A drone's wing is bolted down on its fuselage, and near the trailing edge two M5 bolts pass right through the hollow wing. Design the piece that takes the bolt's clamping force, so that the 1 mm plastic skins don't. Each aircraft has two, one a side, so we need 300 a year, preferably all alike.

Heights are from the wing's chord line, on the bolt's axis. The section is NACA 4412 with a chord of 330, and the axis is 231 behind its nose. That puts the skins' inner faces at about −2 and +22. Both skins have a 12 mm hole. Below, the post stands on a beam whose top is at −4. Above, the bolt has a washer of 10 mm. A plywood rib runs fore and aft, its near face 15.5 from the axis, and can steady the post.

The bolt is tightened to 1 kN, more than the whole fuselage pulls in a 3 g turn.

The clamping force needs a straight column from beam to washer. Mine runs from −4 to 24.5, so it stands proud of both skins and the washer never touches them. It is 11.7 across in the 12 mm holes, with a 5.4 bore. The washer bears on 56 mm² of nylon, which at 1 kN is 18 MPa, well under the strength of PA12.

Between the skins the column grows to 18 across, with its ends shaped to the aerofoil, so the skins can be bonded to it. A fin 4 thick reaches out to the rib and is glued there.

Those curved faces would be slow to mill, and 300 a year don't pay for a mould, so it is sintered. I give the fin two equal arms and one section along the span, taken where the wing is thinner. The same piece then fits left and right. The column's lower end is tapered over 1 mm, to find its hole.

The model, in build123d:

```python
"""Bolt post. Carries a wing bolt's load between the skins; it is bonded to the first rib."""

import math
from build123d import *

SKIN = 1  # wing, tailplane and fins
PLY = 3  # ribs, webs, frames and trays
HALF_SPAN = 1750
ROOT_CHORD, TIP_CHORD, TIP_SWEEP = 335, 212, 55
WING_FOIL = (0.12, 0.04)  # thickness, camber
CENTRE_RIBS = (58, 200, 335)
WING_BOLT, POST_Z = (75, 234), (-4, 24.5)


def across(x, y=0.0, z=0.0):
    """The plane of a rib at x, with its origin at y."""
    return Plane((x, y, z), x_dir=(0, 1, 0), z_dir=(1, 0, 0))


def turned(*profile):
    """A piece turned about z from (radius, z) corners."""
    with BuildPart() as piece:
        with BuildSketch(Plane.XZ):
            Polygon(*profile, align=None)
        revolve()
    return piece.part


def foil_point(t, chord, foil, grow):
    """A point of a NACA section, grown outward; t runs from -1 (trailing edge, below) through 0 (nose) to 1."""
    def core(t):
        s = t * t
        half = 5 * foil[0] * (0.2969 * abs(t) - 0.126 * s - 0.3516 * s ** 2 + 0.2843 * s ** 3 - 0.1036 * s ** 4)
        line = foil[1] * (1 - ((s - 0.4) / (0.4 if s < 0.4 else 0.6)) ** 2)
        return Vector(s * chord, (line + math.copysign(half, t)) * chord)
    along = (core(min(t + 1e-4, 1)) - core(max(t - 1e-4, -1))).normalized()
    p = core(t) + Vector(-along.Y, along.X) * grow
    return p.X + max(grow, 0) * t ** 16, p.Y


def foil_wire(plane, chord, foil, grow, side=0, beyond=0.0, last=0.97):
    """A section on a plane, its nose at the origin. With side: that half only, carried on by beyond past the chord line.
    What lies inside a skin ends bluntly at last."""
    last = 1 if grow > 0 else 0.998 if side else last

    def face(side):
        points = [plane.from_local_coords((*foil_point(side * last * k / 14, chord, foil, grow), 0)) for k in range(15)]
        ways = [plane.y_dir * (points[1] - points[0]).dot(plane.y_dir), (points[-1] * 3 - points[-2] * 4 + points[-3]) / 2]
        return Edge.make_spline(points, ways, parameters=list(range(15)), scale=False)

    if not side:
        over, under = face(1), face(-1)
        return Wire([over, Edge.make_line(over @ 1, under @ 1), under])
    curve = face(side)
    front, back = (p - plane.y_dir * ((p - plane.origin).dot(plane.y_dir) + side * beyond) for p in (curve @ 0, curve @ 1))
    corners = [curve @ 1, back, front, curve @ 0]
    return Wire([curve, *(Edge.make_line(a, b) for a, b in zip(corners, corners[1:]))])


def chord(x):
    return ROOT_CHORD + (TIP_CHORD - ROOT_CHORD) * abs(x) / HALF_SPAN


def nose(x):
    return SKIN + TIP_SWEEP * abs(x) / HALF_SPAN


half = WING_BOLT[0] - CENTRE_RIBS[0] - PLY / 2 - 0.1
section = Face(foil_wire(across(-half, nose(WING_BOLT[0] + half) - WING_BOLT[1], 0.08), chord(WING_BOLT[0] + half), WING_FOIL, -0.2))
with BuildPart() as post:
    Cylinder(9, 60)
    Box(2 * half, 4, 60)
    add(Solid.extrude(section, (2 * half, 0, 0)), mode=Mode.INTERSECT)
    add(turned((0, POST_Z[0]), (5.2, POST_Z[0]), (5.85, POST_Z[0] + 1), (5.85, POST_Z[1]), (0, POST_Z[1])))
    Cylinder(2.7, 60, mode=Mode.SUBTRACT)

result = post.part
```
